Over the gears of a toy gear motor goes a cover that also mounts the motor in the robot. Take x from the case's centre and z from the joint with the case body, where the outline is 48.5 × 24.5 mm. The largest gear, of 10.2 mm radius, turns at x = -11.5 with its top at z = 12.9; its 7 mm journal passes out and takes 45 N sideways. Beyond z = 16.1 a hub of 11.6 mm turns on it. A 2 mm gear pin at x = 0.75 ends at z = 14.5. Lips on the case body, 46 × 22 mm over their outsides and 1.2 mm high, stand inside the cover's mouth and locate it. Two 2.2 mm tapping screws arrive at (21.6, 9.6) and (-21.6, -9.6) and reach 7.5 mm past the joint. Steel brackets with M3 threads bear on the plane z = 3.5, at x = ±30, y = ±5, and carry 35 N together. 20,000 a year are made.

Width is tight: half the outline less the gear's radius leaves 2 mm for wall and gap. The side walls are therefore 1.2 mm thick, and the gear clears them by about 0.7 mm at the top, where the inside narrows for the mould.

Two ears, 68 mm over their ends, 21 mm wide and 3 mm thick, reach the brackets. If 17.5 N pulls an ear squarely, 5.8 mm from the wall, it bends to about 3 MPa, so ABS is ample.

The journal runs in a 7.2 mm bore. A boss inside lengthens it to 2.4 mm, of which 2.1 mm bears behind the lead-in, and 45 N gives 3.1 MPa. Outside, a hood 3.5 mm high closes the gap round the turning hub to about 0.4 mm. The pin's end sits in a blind hole, so it can't work out.

The cover is injection moulded. All four corners have pilot holes for tapping screws, about 1.9 mm wide behind a short lead-in, though only two are used.

CAD program (build123d, mm):

```python
"""Gear cover. z = 0 is the rear face of the motor's case; the joint with the case body is at z = 30.5."""

import math
from build123d import *

PITCH = 12
HOLE = 3.3  # clears M3
DRAFT = 0.6  # degrees, on moulded walls
INSIDE_R, FLOOR_R = 0.9, 0.75  # between the walls of a moulded shell, and between wall and floor
LEAD_IN = 0.3
EAR_PITCH = 10
BRACKET_CORNER = 1.5
PILOT, PILOT_MOUTH = 1.8, 1.9  # cored for a tapping screw; a drafted hole starts wider
CASE_L, CASE_W, CASE_H = 49, 25, 46
CASE_WALL, CASE_CORNER, CASE_EDGE = 1.5, 2, 0.8
REAR_SEAM = 6.5
GEAR_SEAM = 30.5
COVER_WALL = 1.2  # the gear cover's sides, which stand 0.7 clear of the largest wheels
EAR_Z, EAR, EAR_SPAN, EAR_WIDTH, EAR_X = 34, 3, 68, 21, 2.5 * PITCH
CORNER_X = 21.6
CORNER_Y = 9.6
COLUMN_R = 2.6
LIP_PLAY = 0.05
SHAFT_X = -11.5
REAR_BOSS_D = 9.6
HOOD_D, HOOD_BORE, HOOD = 15, 12.4, 3.5
RUNNING = 0.2  # play in moulded bearings
MODULE = 0.5
STAGES = ((9, 33), (10, 39), (16, 33), (10, 39))
PIN_X = SHAFT_X + MODULE * sum(STAGES[3]) / 2
FACES, LAYER_GAP = (1.5, 1.6, 2.2, 4.8), 0.7  # the gap is wider than the gears can float
LAYERS = [GEAR_SEAM + (k + 1) * LAYER_GAP + sum(FACES[:k]) for k in range(4)]  # underside of each wheel
GEAR_TOP = LAYERS[3] + FACES[3]
GEAR_FLOAT = 0.1
PIN_D = 2
PIN_L = 18
PIN_Z = 27
PIN_BOSS_D = 4.4
JOURNAL_D = 7
UP = (0, 0, 1)


def slope(height, degrees=DRAFT):
    """How far a drafted wall leans over that height."""
    return height * math.tan(math.radians(degrees))


def level(z):
    return Plane.XY.offset(z)


def section(points):
    """Half section (r, z) of a round feature."""
    with BuildSketch(Plane.XZ) as sketch:
        Polygon(*points, align=None)
    return sketch.sketch


def rounded(length, width, corner, z=0):
    with BuildSketch(level(z)) as sketch:
        RectangleRounded(length, width, corner)
    return sketch.sketch


def circles(points, d, z=0):
    with BuildSketch(level(z)) as sketch:
        with Locations(*points):
            Circle(d / 2)
    return sketch.sketch


CORNERS = [(sx * CORNER_X, sy * CORNER_Y) for sx in (-1, 1) for sy in (-1, 1)]
NECK = slope(GEAR_SEAM - REAR_SEAM)  # by which the body narrows toward the gear cover


def case_outline(z, inset=0):
    return rounded(CASE_L - 2 * inset, CASE_W - 2 * inset, max(CASE_CORNER - inset, 0.6), z)


def corner_blocks(corners, r, z):
    """Round toward the middle of the case, and running out past its walls."""
    with BuildSketch(level(z)) as sketch:
        with Locations(*[(x + math.copysign(r, x), y + math.copysign(r, y)) for x, y in corners]):
            RectangleRounded(4 * r, 4 * r, r)
    return sketch.sketch


def room_outline(z, inset, narrower):
    """The inside of the case, less its four corner columns."""
    walls = (CASE_L / 2 - inset - CASE_WALL, CASE_W / 2 - inset - CASE_WALL)
    with BuildSketch(level(z)) as sketch:
        Rectangle(2 * walls[0], 2 * walls[1])
        add(corner_blocks(CORNERS, COLUMN_R - narrower, 0), mode=Mode.SUBTRACT)
        fillet([v for v in sketch.vertices() if math.isclose(abs(v.X), walls[0]) or math.isclose(abs(v.Y), walls[1])], INSIDE_R)
    return sketch.sketch


def case_room(z, inset, depth):
    """The hollow of a case part, from its mouth at z to its floor."""
    lean = slope(abs(depth))
    with BuildPart() as room:
        loft([room_outline(z, inset, lean), room_outline(z + depth, inset + lean, 0)], ruled=True)
        fillet(room.faces().sort_by(Axis.Z)[-1 if depth > 0 else 0].edges(), FLOOR_R)
    return room.part


ceiling, boss_z = CASE_H - CASE_WALL, GEAR_TOP + 2 * GEAR_FLOAT
depth, bore, shaft = ceiling - GEAR_SEAM, (JOURNAL_D + RUNNING) / 2, Axis((SHAFT_X, 0, 0), UP)
inset = NECK + COVER_WALL - CASE_WALL
with BuildPart() as part:
    extrude(case_outline(EAR_Z, NECK), CASE_H - EAR_Z, taper=DRAFT)
    fillet(part.edges().group_by(Axis.Z)[-1], CASE_EDGE)
    extrude(case_outline(EAR_Z, NECK), GEAR_SEAM - EAR_Z, taper=DRAFT)
    extrude(rounded(EAR_SPAN, EAR_WIDTH, BRACKET_CORNER, EAR_Z), EAR, taper=DRAFT)
    add(case_room(GEAR_SEAM, inset, depth), mode=Mode.SUBTRACT)
    extrude(circles([(sx * EAR_X, sy * EAR_PITCH / 2) for sx in (-1, 1) for sy in (-1, 1)], HOLE, EAR_Z), EAR, mode=Mode.SUBTRACT)
    extrude(circles(CORNERS, PILOT_MOUTH, GEAR_SEAM), depth, taper=DRAFT, mode=Mode.SUBTRACT)
    extrude(circles(CORNERS, PILOT + 2 * LEAD_IN, GEAR_SEAM), LEAD_IN, taper=45, mode=Mode.SUBTRACT)
    # Seat of the gear pin
    extrude(circles([(PIN_X, 0)], PIN_BOSS_D, ceiling), boss_z - ceiling, taper=DRAFT)
    extrude(circles([(PIN_X, 0)], PIN_D + LIP_PLAY, boss_z), PIN_Z + PIN_L + LIP_PLAY - boss_z, mode=Mode.SUBTRACT)
    extrude(circles([(PIN_X, 0)], PIN_D + LIP_PLAY + 2 * LEAD_IN, boss_z), LEAD_IN, taper=45, mode=Mode.SUBTRACT)
    # Bearing of the output gear, and the hood over the hub
    extrude(circles([(SHAFT_X, 0)], REAR_BOSS_D, ceiling), boss_z - ceiling, taper=DRAFT)
    revolve(Pos(SHAFT_X, 0) * section([(HOOD_BORE / 2, CASE_H), (HOOD_D / 2, CASE_H), (HOOD_D / 2 - slope(HOOD), CASE_H + HOOD), (HOOD_BORE / 2 + slope(HOOD), CASE_H + HOOD)]), shaft)
    revolve(Pos(SHAFT_X, 0) * section([(0, boss_z), (bore + LEAD_IN, boss_z), (bore, boss_z + LEAD_IN), (bore, CASE_H), (0, CASE_H)]), shaft, mode=Mode.SUBTRACT)

result = part.part
```
